The operator's left hand rests all day on this cover, the top of a mouse that glides on a flat pad and steers a lever through a Ø66 hole in it. The hole must stay covered while the mouse moves 42 mm from its middle in any direction. With z from the pad and y away from the operator, the cover joins a gliding sole, Ø143 and 3 mm thick, by 2.9 mm tapping screws from below at y −45 and 30, whose heads seat at z 2.6 in Ø9 bosses of the sole that rise to z 5, and must clear the lever's bearing and end, which stand in the centre up to z 32; it also holds three snap-in buttons with 7 mm bodies, two at the far end and one on the left, may have to bear 70 N from a leaning hand, and is made 150 times a year.

Covering the hole fixes the size: 33 mm of hole radius plus 42 mm of travel make 75, so the rim is Ø150. It ends 0.6 mm above the pad, so the sole glides and not the shell.

The hand needs something smaller to hold. A hump about 58 mm wide rises from the flat dome to 36 mm, slopes down toward the wrist and ends in a steep face with the two finger buttons. Less a 2.5 mm wall, it leaves about 1.5 mm over the lever's end.

Such a free shape, with sockets pointing in two directions, would need an injection tool with slides. At 150 a year I print it in PA12 powder and paint it.

Two Ø7.5 posts hang from the roof for the tapping screws, which cut their own thread in PA12. They also carry the hand: 35 N on about 40 mm² each is 0.9 MPa. Each button has a flat seat and a thickened socket.

CAD program (CadQuery, mm):

```python
"""Mouse shell."""

import cadquery as cq

MOUSE_D = 150
MOUSE_WALL = 2.5
MOUSE_HUMP = [(-78, 29, 12), (-62, 29, 20.5), (-40, 28.5, 29.5), (-12, 27.5, 36), (15, 25, 35), (36, 22, 28), (44, 20.5, 23)]  # y, half width, height
SCREW_D, SCREW_LENGTH = 2.9, 9.5
MOUSE_SCREWS = [(0, y) for y in (-45, 30)]


def outline(points):
    """A face through corners (u, v) or (u, v, radius)."""
    face = cq.Face.makeFromWires(cq.Wire.makePolygon([cq.Vector(p[0], p[1], 0) for p in points], close=True))
    for u, v, radius in (p for p in points if len(p) == 3):
        corner = min(face.Vertices(), key=lambda vertex: (vertex.Center() - cq.Vector(u, v, 0)).Length)
        face = face.fillet2D(radius, [corner])
    return face


def both_sides(half):
    """The corners of a right half, followed by their mirror images."""
    return [*half, *[(-p[0], *p[1:]) for p in half[::-1] if p[0]]]


def mouse_body(inset):
    """A flat dome with a hump for the palm, whose near end slopes down into the rim."""
    rim = MOUSE_D / 2 - inset
    sections = []
    for y, half, height in MOUSE_HUMP:
        section = outline(both_sides([
            (half - inset, 2 - inset),
            (half - inset - 1, 0.93 * height - inset, 0.42 * height - inset),
            (0, height - inset, 60),
        ]))
        plane = cq.Plane.named("XZ", (0, min(y, MOUSE_HUMP[-1][0] - inset), 0))
        sections.append(section.outerWire().moved(plane.location))
    hump = cq.Workplane(obj=cq.Solid.makeLoft(sections, False))
    limit = (
        cq.Workplane("XZ")
        .polyline([(0, -5), (rim - 0.3, -5), (rim - 0.3, 4 - inset / 3), (rim - 30, 50 - inset / 3), (0, 50)])
        .close()
        .revolve(360, (0, 0, 0), (0, 1, 0))
    )
    dome = (
        cq.Workplane("XZ")
        .moveTo(0, 12 - inset)
        .lineTo(0, 0.6 - inset)
        .lineTo(rim, 0.6 - inset)
        .lineTo(rim, 3)
        .spline(
            [(rim - 5 + inset / 2, 7.5 - inset), (40, 10.8 - inset), (0, 12 - inset)],
            tangents=[(0, 1), (-1, 0)],
            includeCurrent=True,
        )
        .close()
        .revolve(360, (0, 0, 0), (0, 1, 0))
    )
    return hump.intersect(limit).union(dome)


def button_cylinders(d, depth):
    """Cylinders into the shell at the cycle, stitch and manual Z buttons; a negative depth goes outwards."""
    back = cq.Workplane("XZ", origin=(0, 44, 15.5)).pushPoints([(-10, 0), (10, 0)]).circle(d / 2).extrude(depth)
    side = cq.Workplane("YZ", origin=(-27, -20, 17)).circle(d / 2).extrude(depth)
    return back.union(side)


posts = cq.Workplane("XY", origin=(0, 0, 5)).pushPoints(MOUSE_SCREWS).circle(7.5 / 2).extrude(35)
room = mouse_body(MOUSE_WALL).cut(posts)

screw_holes = (
    cq.Workplane("XY", origin=(0, 0, 2.6))
    .pushPoints(MOUSE_SCREWS)
    .circle(round(0.78 * SCREW_D, 1) / 2)
    .extrude(SCREW_LENGTH + 1)
)
shell = (
    mouse_body(0)
    .cut(room)
    .union(button_cylinders(9.5, 5))
    .cut(button_cylinders(9.5, -4))
    .cut(button_cylinders(7.2, 12))
    .cut(screw_holes)
)

result = shell
```
